A slide that travels 100 mm forward at up to 800 mm/s must show three inductive sensors where it is, and this part is what they see. It is held on the slide's upright front face by two M3 threads 20 mm apart; the sensors' flat tops lie 29 mm below these, with their sensing spots, for the drawn-in slide, at 7 mm ahead of the face in the middle (home), 4 mm behind it and 13 mm to one side (rear overtravel), and 118 mm ahead and 13 mm to the other side (front overtravel). Each senses steel within 2.5 mm, from above or as an edge comes near, and overtravel must show before rubber buffers are met 3 mm beyond either end; 150 a year are built.

One steel angle serves all three sensors. Its leg lies on the slide's face, and its foot points forward and passes 1 mm above the sensor tops, well within their 2.5 mm.

The foot is 14 mm long, so its middle lies over the home spot. At full travel its front edge stands 118 - 114 = 4 mm short of the front spot. The foot passes 1 mm above the sensor, so of its 2.5 mm range √(2.5² - 1²) = 2.3 mm is left along the travel. It switches 1.7 mm past the end of travel and 1.3 mm before the buffer. At the rear a plain angle's edge would be its bend, rounded to 3.04 mm outside. With the slide 3 mm back, at the buffer, the spot lies 1 mm behind the face and 1 mm below the foot, so √(4.04² + 4.04²) - 3.04 = 2.7 mm from such a bend, and the sensor would switch only 0.25 mm later. Over the rear spot a flat tongue, 10 mm wide, therefore takes the place of the bend and carries the foot back to the slide's face. With the slide drawn in, its square edge stands 4 mm from the spot, as the front edge does at full travel. So this sensor too switches 1.7 mm past the end of travel and 1.3 mm before the buffer, and is √(4² + 1²) = 4.1 mm from the steel at the end of travel itself. This must be checked when setting up.

A width of 36 mm covers spots 13 mm off the middle with 5 mm to spare.

The part is laser-cut from 1.52 mm DC01, bent once and zinc plated. The laser also cuts the tongue free, and leaves 24.5 mm of bend to hold the foot. Two 3.4 mm holes sit 28 mm above the foot's underside, far from the bend.

The model, in FreeCAD:

```python
"""Kick flag. X runs forward from the slide's face, Y across from the flag's middle, and Z up from the foot's underside, 1 mm above the sensor tops."""

import math
import FreeCAD as App
import Part
from FreeCAD import Vector

MOUNT_T = 18
BASE_T = 20
DECK = MOUNT_T + BASE_T
SENSOR = (30, 10, 6)
FLAG_T, FLAG_Y, FLAG_W, FLAG_FOOT, FLAG_Z = 1.52, 39, 36, 14, (DECK + SENSOR[2] + 1, 79)
FLAG_SCREWS = [(FLAG_Y + y, 73) for y in (-10, 10)]
TONGUE, TONGUE_SLIT, LEG_Z = (4, 10), 1.5, 5  # over the rear sensor: length and width, the slit beside it, the leg's lower edge above it
CLEARANCE = {2: 2.4, 2.5: 2.9, 3: 3.4, 4: 4.5, 5: 5.5, 6: 6.6, 8: 9}


def angle_strip(rise, foot, t, radius):
    """The section of a bent strip: its outside corner at the origin, the foot along X and the other leg along Y."""
    c = radius + t
    outer = c - c * math.sqrt(0.5)
    inner = c - radius * math.sqrt(0.5)
    edges = [
        Part.LineSegment(Vector(c, 0, 0), Vector(foot, 0, 0)).toShape(),
        Part.LineSegment(Vector(foot, 0, 0), Vector(foot, t, 0)).toShape(),
        Part.LineSegment(Vector(foot, t, 0), Vector(c, t, 0)).toShape(),
        Part.Arc(Vector(c, t, 0), Vector(inner, inner, 0), Vector(t, c, 0)).toShape(),
        Part.LineSegment(Vector(t, c, 0), Vector(t, rise, 0)).toShape(),
        Part.LineSegment(Vector(t, rise, 0), Vector(0, rise, 0)).toShape(),
        Part.LineSegment(Vector(0, rise, 0), Vector(0, c, 0)).toShape(),
        Part.Arc(Vector(0, c, 0), Vector(outer, outer, 0), Vector(c, 0, 0)).toShape(),
    ]
    return Part.Face(Part.Wire(edges))


section = angle_strip(FLAG_Z[1] - FLAG_Z[0], FLAG_FOOT, FLAG_T, FLAG_T)
section.rotate(Vector(0, 0, 0), Vector(1, 0, 0), 90)
section.translate(Vector(0, FLAG_W / 2, 0))
flag = section.extrude(Vector(0, -FLAG_W, 0))

# the rounded bend would come too late for the rear sensor
corner = Vector(TONGUE[0], TONGUE[1] + TONGUE_SLIT - FLAG_W / 2, LEG_Z)
flag = flag.cut(Part.makeBox(FLAG_W, FLAG_W, FLAG_W, corner - Vector(FLAG_W, FLAG_W, FLAG_W)))

# the tongue's square edge lies level with the slide's face
tongue = Part.makeBox(TONGUE[0], TONGUE[1], FLAG_T, Vector(0, -FLAG_W / 2, 0))
flag = flag.fuse(tongue).removeSplitter()

for y, z in FLAG_SCREWS:
    start = Vector(-1, y - FLAG_Y, z - FLAG_Z[0])
    flag = flag.cut(Part.makeCylinder(CLEARANCE[3] / 2, FLAG_T + 2, start, Vector(1, 0, 0)))

result = flag
Part.show(result)
```
